We need the folded wings of a toy cockroach: the outer skin of its back, veined, with the left wing lying over the right, and letting some light through. Take x from the face, y from the centre line and z from the floor, in mm.

It is fixed to an inner cover that rises to z 21.8 and is 12.2 to each side. The cover has five sockets, 1.5 along x by 2.8 across: (19, 0) and (36.25, ±4.75) with floors at z 17.7, and (59.6, ±4.65) with floors at z 15.4. In front, a neck shield ends in a shallow V: its point is at x 14, and its arms sweep 13° forward. Legs pass out below, up to z 15.5 at x 16 and z 15 at x 25.

Keep within x 78, y ±18 and z 28. A child may lift the tail, near x 69, with 70 N. Yearly need: 1,000,000.

Both wings are one dome, since a real joint down the back would only add a piece to align. It is injection moulded in tinted, translucent ABS with a 0.9 mm wall. The veins are ridges 0.2 mm high, sunk in the polished cavity, and a 0.3 mm ridge draws the edge of the left wing over the right.

Five pegs reach down into the cover's sockets and are glued. They are flat, 1.3 x 2.6 mm: a round peg of the same section would be 2 mm thick at its root and more likely to leave a sink mark outside. A 70 N lift at x 69 levers about the middle pegs and puts 70 × 32.75 / 23.35 = 98 N on the tail pair. That is 15 MPa over 2 × 3.2 mm², against about 40 MPa for ABS.

The rim rises to about z 17.9 over the front leg, so a quivering thigh does not touch it. The front edge follows the shield's V with a gap that opens upward from 0.3 mm.

The model, in build123d:

```python
"""Wing shell. Both wings as one veined dome of tinted resin."""

import math
from build123d import *

PARTING = 14.2  # the belly's rim: cover and neck shield sit on it
DRAFT = 0.6  # degrees, on ribs and bosses
RIB, ROOT_R = 1.0, 0.3
PLAY, LEAD_IN = 0.2, 0.3  # the play of a peg or spigot, on its diameter
WING_ROWS = [(11, 8.3, 21.9), (14, 10.2, 22.7), (18, 12.4, 23.4), (23, 14.3, 23.9), (30, 15.5, 24.3), (37, 15.6, 24.6), (44, 14.5, 24.6), (50, 12.9, 24.2),
             (56, 10.7, 23.3), (62, 8, 21.6), (66, 5.6, 19.5), (68.3, 3.5, 17.5), (69.3, 1.9, 16.2), (69.7, 0.7, 15.1)]
WING_BASE, WING_FULL, WING_WALL = 13.6, 2.6, 0.9
WING_RIM = [(10, 15.4), (13, 16), (16.5, 17.9), (21, 17.3), (25, 17.2), (30, 17.2), (37, 17.1), (44, 16.7), (50, 16), (56, 15.2), (62, 14.6), (72, 14.4)]
SEAM_X, SEAM_SWEEP, SEAM_R, SEAM_GAP = 14.2, 13, 6, 0.3
VEIN_FAN = [((12, 45), (32, 39), (68, 38)), ((12, 55), (23, 56), (33, 76)), ((12, 65), (19, 66), (26, 76)), ((19, 48), (30, 57), (40, 78)),
            ((27, 47), (37, 57), (46, 79)), ((33, 47), (43, 58), (52, 80)), ((39, 47), (49, 59), (57, 82)), ((45, 47), (55, 58), (62, 83)),
            ((52, 46), (61, 55), (66.5, 78))]
VEINS_ON_TOP = [((12.5, -34), (27, -24), (39, 15)), ((13, -19), (19, -14), (27, -2)), ((29, -29), (48, -24), (68.3, -17)), ((34, -15), (50, -9), (68.3, 2)),
                ((38, -4), (47, 5), (57, 14)), ((12.5, 33), (20, 30), (29, 31))]
WING_EDGE = ((13, 2), (37, 24), (68.3, 20))
VEIN_WIDTH, VEIN_HEIGHT, EDGE_HEIGHT = 1.9, 0.2, 0.3
COVER_SCREW_X = 36.25
COVER_SCREW_Y = 4.75
COVER_SCREWS = [(COVER_SCREW_X, side * COVER_SCREW_Y) for side in (-1, 1)]
DOOR_SCREW_X = 59.6
DOOR_BOSS_D = 4.1
BLADE_THICK, BLADE_WIDTH, BLADE_R, SOCKET_FLOOR = 1.3, 2.6, 0.5, 1.2
WING_PEG_END, TAIL_PEG_END, TAIL_PEG_Y = 17.7, PARTING + SOCKET_FLOOR, (DOOR_BOSS_D + BLADE_WIDTH + PLAY) / 2 + RIB + PLAY
WING_PEGS = [(19, 0, WING_PEG_END), *[(x, y, WING_PEG_END) for x, y in COVER_SCREWS], *[(DOOR_SCREW_X, side * TAIL_PEG_Y, TAIL_PEG_END) for side in (-1, 1)]]
ACROSS = Plane.XZ  # sketches of (x, z), extruded across the body


def level(z):
    return Plane.XY.offset(z)


def lean(height, degrees=DRAFT):
    return height * math.tan(math.radians(degrees))


def arch(x, half, base, crown, full):
    """A body's section at x: half a superellipse that leans in by 2 degrees from its base."""
    slant = min(lean(abs(crown - base), 2), half / 3)
    turns = [k * math.pi / 200 for k in range(201)]
    rises = [math.sin(t) ** (2 / full) if 0 < k < 200 else 0 for k, t in enumerate(turns)]
    fine = Wire.make_polygon([(x, (half - slant * r) * math.copysign(abs(math.cos(t)) ** (2 / full), math.cos(t)), base + (crown - base) * r)
                              for t, r in zip(turns, rises)], close=False)
    points = fine.positions([k / 12 for k in range(13)])
    ways = [Vector(0, -slant, way * (crown - base)).normalized() * (fine.length / 12) for way in (1, -1)]
    return Wire([Edge.make_spline(points, ways, parameters=list(range(13)), scale=False), Edge.make_line(points[-1], points[0])])


def stations(rows, count):
    """Rows at even steps along the smooth line through the given ones."""
    return [tuple(p) for p in Edge.make_spline([Vector(r) for r in rows]).positions([k / (count - 1) for k in range(count)])]


def inset(rows, base, wall):
    """The rows of the room inside a wall, as a ball of that radius rolls along it."""
    fine, side, room = stations(rows, 600), math.copysign(1, rows[0][2] - base), []
    for x, _, _ in fine:
        near = [(r, math.sqrt(wall ** 2 - (r[0] - x) ** 2)) for r in fine if abs(r[0] - x) < wall]
        half, high = min(r[1] - s for r, s in near), min(side * (r[2] - base) - s for r, s in near)
        if fine[0][0] + wall < x < fine[-1][0] - wall and half > 0.8 and high > 0.5:
            room.append((x, half, base + side * high))
    return [room[round(k * (len(room) - 1) / 23)] for k in range(24)]


def hull(rows, full, wall=0.0, base=PARTING, count=24):
    """A smooth solid through the rows, flat at base. With a wall it is the room inside, which runs past the base."""
    side = math.copysign(1, rows[0][2] - base)
    rows = inset(rows, base, wall) if wall else rows
    solid = Solid.make_loft([arch(x, half, base - side * 0.3, crown, full) for x, half, crown in stations(rows, count)])
    return solid.split(level(base - side * (0.2 if wall else 0)), Keep.TOP if side > 0 else Keep.BOTTOM)


def rib(x, y, length, width, root, tip):
    """A drafted rib that has its length and width at its tip."""
    grow = 2 * lean(abs(tip - root))
    foot = Plane((x, y, root), x_dir=(1, 0, 0), z_dir=(0, 0, tip - root))
    return Solid.extrude_taper(Face.make_rect(length + grow, width + grow, foot), (0, 0, tip - root), DRAFT)


def blade(x, y, grow, root, tip):
    """A drafted flat peg with round edges, or, grown by this much across, its socket or the socket's boss."""
    solid = rib(x, y, BLADE_THICK + grow, BLADE_WIDTH + grow, root, tip)
    return solid.fillet(BLADE_R + grow / 2, solid.edges().group_by(Axis.Z)[1])


def with_lead_in(solid, tip, size=LEAD_IN):
    return solid.chamfer(size, None, solid.edges().filter_by_position(Axis.Z, tip - 0.01, tip + 0.01))


def seam(side):
    """All that lies behind (1) or ahead of (-1) one edge of the seam; the gap opens upward."""
    back = lean(20, SEAM_SWEEP)
    with BuildPart() as tool:
        for z in (PARTING - 1, 30):
            x = SEAM_X - side * (SEAM_GAP / 2 + lean(z - PARTING, 1))
            with BuildSketch(level(z)) as sketch:
                Polygon((x, 0), (x - back, 20), (x + side * 20, 20), (x + side * 20, -20), (x - back, -20), align=None)
                fillet([v for v in sketch.vertices() if abs(v.Y) < 1], SEAM_R)
        loft(ruled=True)
    return tool.part


def vein(skin, path, height=VEIN_HEIGHT):
    """A low ridge that follows the skin and sinks into it at both ends."""
    degrees_a_mm, half_depth, steps = 5, 0.4, 12
    spots = []
    for p in Edge.make_spline([Vector(x, angle / degrees_a_mm) for x, angle in path]).positions([k / steps for k in range(steps + 1)]):
        way = Vector(0, 0, 1).rotate(Axis.X, -p.Y * degrees_a_mm)
        spots.append(max(skin.find_intersection_points(Axis((p.X, 0, WING_BASE + 0.5), way)), key=lambda hit: hit[0].dot(way)))
    line, sections = Edge.make_spline([point for point, _ in spots]), []
    for k, (point, normal) in enumerate(spots):
        swell, along = 1 - abs(2 * k / steps - 1) ** 4, line % (k / steps)
        centre = point + normal * (height * swell - 0.06 * (1 - swell) - half_depth)
        place = Plane(centre, x_dir=along * normal.dot(along) - normal, z_dir=along)
        sections.append(Wire([Edge.make_ellipse(half_depth, VEIN_WIDTH / 2 * (0.55 + 0.45 * swell), place)]))
    return Solid.make_loft(sections)


def under_wing_rim(lift=0.0, reach=20):
    with BuildPart() as tool:
        with BuildSketch(ACROSS):
            with BuildLine():
                edge = Spline([(x, z + lift) for x, z in WING_RIM])
                Polyline(edge @ 1, (120, WING_RIM[-1][1] + lift), (120, -20), (-40, -20), (-40, WING_RIM[0][1] + lift), edge @ 0)
            make_face()
        extrude(amount=reach, both=True)
    return tool.part


def wing_body(wall=0.0):
    return hull(WING_ROWS, WING_FULL, wall, WING_BASE)


skin = wing_body()
with BuildPart() as wing:
    add(skin)
    fan = [vein(skin, [(x, side * angle) for x, angle in path]) for path in VEIN_FAN for side in (-1, 1)]
    add(fan + [vein(skin, path) for path in VEINS_ON_TOP] + [vein(skin, WING_EDGE, EDGE_HEIGHT)])
    add(wing_body(WING_WALL), mode=Mode.SUBTRACT)
    add(under_wing_rim(), mode=Mode.SUBTRACT)
    add(seam(-1), mode=Mode.SUBTRACT)
    within = wing_body(WING_WALL / 2)
    for x, y, end in WING_PEGS:
        add(with_lead_in(blade(x, y, 0, 26, end), end) & within)
        fillet(wing.edges(Select.NEW), ROOT_R)

result = wing.part
```
